On 50,000 network cards a year, a 38 W controller and three converters of 2 W each share one heat sink; this piece collects their heat and carries soldered aluminium fins up to 36 long over the controller. From the controller's centre (x towards the air inlet) and the board's top: its bare die, 20 x 20, tops out at 2.4 under a 0.2 film and wants 40 to 90 N; the converters, 16 x 12, are centred at x 33.5, y -13, 0 and 13, top out at 1.8 and touch only through soft gel centred at x 30. Shoulder screws 3 across stand at x +-22, y +-16.5 on standoffs 4.2 across and 2 high, with head undersides at 11.0 over springs 9 long when free, of 3.9 N/mm each. The duct is free from x -29 to 37 and y -25.4 to 25.4, and air mustn't slip underneath.

I extrude it in 6063: copper would weigh over three times as much and would bow against the aluminium fins as the solder cools. The sawn length is drilled and nickelled for soldering.

The plate is 2.5 thick with its underside at 2.6, on the film. That leaves the springs 5.9 long, so four of them give 4 x 3.1 x 3.9 = 48 N. The screws stand evenly about the die, and 3.4 holes let the plate settle on it.

An extruded face isn't flat enough for a bare die, so the middle 28 is drawn with extra stock and skimmed. The plate is 61.5 long and reaches 9 over the converters, where 0.8 is left for gel. Rails 5.4 wide along both sides hang 2 down, to 0.6 above the board. They fill most of the gap beside the chips, where air would slip underneath, and clear the converters by 0.6. At 50 wide, the base has 0.4 to each duct wall.

The model, in CadQuery:

```python
"""Sink base. The controller's centre is at x 98, y 40.6; z 0 is the plate's underside, 2.6 above the board's top."""

import cadquery as cq

LOW = 12.7
HIGH = 68.5
MID = (LOW + HIGH) / 2
COVER_R = 0.4
CHIP_X = 98
BASE_X = (71, 132.5)
BASE_W = 50
BASE_T = 2.5
BASE_HOLE = 3.4
RAIL_W, RAIL_H = 5.4, 2  # rails keep the air from passing under the base
SINK_POSTS = [(CHIP_X + x, MID + y) for x in (-22, 22) for y in (-16.5, 16.5)]


def bar(width, low, high):
    """A bar along the base, between two z, with rounded long edges."""
    return (
        cq.Workplane("YZ", origin=(BASE_X[0], MID, (low + high) / 2))
        .rect(width, high - low)
        .extrude(BASE_X[1] - BASE_X[0])
        .edges("|X")
        .fillet(COVER_R)
    )


base = (
    bar(BASE_W, -RAIL_H, BASE_T)
    .cut(bar(BASE_W - 2 * RAIL_W, -2 * RAIL_H, 0))
    .copyWorkplane(cq.Workplane("XY", origin=(0, 0, BASE_T)))
    .pushPoints(SINK_POSTS)
    .hole(BASE_HOLE)
)

result = base
```
